Seals the joint between a refrigerant compressor's cover and its suction stop valve.

- Cover: flat machined face 235 mm across, port 125 mm. The 2 mm rim of a strainer basket, 137 mm across, lies flush in this face and must be kept in.
- Valve: flat flange 236 mm across, bore 129 mm.
- Four M16 screws on a 200 mm circle, each tightened to about 70 kN.
- Gap allowed between the faces: 1 mm.
- Medium: R134a vapour with ester oil, near 2 °C. Relief pressure is 24 bar, set by the compressor's own relief valve: a shut stop valve parts the joint from the 16 bar valve on the low side.
- Needed: 120 a year.

With only four screws, the gasket's area decides whether it seals. Filled PTFE stands the refrigerant and the ester oil, and wants about 15 MPa to seat. A gasket over the whole flange would have some 29,700 mm², and 280 kN would press it with only 9 MPa.

So it is a narrow ring, 183 mm outside and 129 mm inside. Its 13,200 mm² get 21 MPa. At 24 bar the gas pushes back with 63 kN over the 183 mm circle, which still leaves 16 MPa.

The outside fits just within the screws, whose shanks leave a 184 mm circle, so they centre the ring and it needs no holes. The bore matches the valve's and doesn't narrow the flow. It also overlaps the strainer's rim by 4 mm all round and holds the basket in. The ring is cut by a knife plotter from 1 mm sheet, not by laser, which would turn PTFE into poisonous fumes.

The part in OpenSCAD (millimetres):

```openscad
// Suction gasket.

$fn = 256;

GASKET_T = 1;  // filled PTFE sheet, seated at 15 MPa or more
SUCTION_BORE = 125;
SUCTION_SCREW_CIRCLE = 200;
outside = SUCTION_SCREW_CIRCLE - 17;
inside = SUCTION_BORE + 4;
length = GASKET_T;

eps = 0.01;

rotate([90, 0, 90])
    difference() {
        cylinder(h = length, d = outside);
        translate([0, 0, -eps])
            cylinder(h = length + 2 * eps, d = inside);
    }
```
